Please design the pin on which a strap tensioner's swinging head turns. Positions are in mm along its axis, measured from the lever's middle plane.

The head's near cheek runs from 13 to 20, its far cheek from 54 to 61, both bored 10 mm. Between them the base's lug fills 20.5 to 53.5, also bored 10 mm. The near cheek is counterbored 12.5 mm in diameter from its outer face to 15.6. The lever sweeps past that face at 12.5, so nothing may stand out there. The far side is open.

At overload the head pulls on the pin with 13 kN, about 8.5 kN of it through the far cheek. The head swings 11° each time the tool is opened. The pin goes in from the near side and must come out again for repair with hand tools. 3,000 a year, for outdoor use.

The largest shear is 8.5 kN between far cheek and lug. On a 9.96 mm shank that is 8,500 / 78 = 110 MPa, so the 10 mm bores are enough. I choose 42CrMo4, turned, hardened and ground, mainly for wear; 0.04 mm of play lets the head swing freely.

The near end has a head, 12 mm across and 2 mm thick, that sinks into the counterbore and ends 0.6 mm inside the cheek's face, so the lever passes over it. That leaves the far end for the fastening. A groove 8 mm in diameter, just beyond the far cheek, takes a standard E-clip, which comes off with a screwdriver. The groove lies outside both shear planes, so it does not weaken the pin where it works.

From head to clip there is 0.6 mm of end play. The end is chamfered 0.5 mm to find its way through the three bores.

CAD program (FreeCAD, mm):

```python
"""Pivot pin."""

import FreeCAD as App
import Part
from FreeCAD import Vector

PIVOT_D = 10
RUNNING = 0.04
EDGE = 0.5
NEAR_CHEEK_Y = (13, 20)
FAR_CHEEK_Y = (54, 61)
LARGE_CLIP = (8, 16, 1)
CLIP_PLAY = 0.6
GROOVE_PLAY = 0.05
PIVOT_HEAD_D = 12
PIVOT_HEAD_Y = (NEAR_CHEEK_Y[0] + CLIP_PLAY, 15.6)
PIVOT_END = 64.5


def width(span):
    return span[1] - span[0]


PIVOT_GROOVE = (FAR_CHEEK_Y[1] + CLIP_PLAY, FAR_CHEEK_Y[1] + CLIP_PLAY + LARGE_CLIP[2] + GROOVE_PLAY)

groove_base = Vector(0, 0, PIVOT_GROOVE[0])
groove = Part.makeCylinder(PIVOT_HEAD_D, width(PIVOT_GROOVE), groove_base).cut(
    Part.makeCylinder(LARGE_CLIP[0] / 2, width(PIVOT_GROOVE), groove_base)
)

head = Part.makeCylinder(PIVOT_HEAD_D / 2, width(PIVOT_HEAD_Y), Vector(0, 0, PIVOT_HEAD_Y[0]))
shank = Part.makeCylinder(
    (PIVOT_D - RUNNING) / 2, PIVOT_END - PIVOT_HEAD_Y[1], Vector(0, 0, PIVOT_HEAD_Y[1])
)
pin = head.fuse(shank)

end_edges = [
    e
    for e in pin.Edges
    if e.BoundBox.ZMax < PIVOT_HEAD_Y[0] + EDGE or e.BoundBox.ZMin > PIVOT_END - EDGE
]
result = pin.makeChamfer(EDGE, end_edges).cut(groove)
Part.show(result)
```
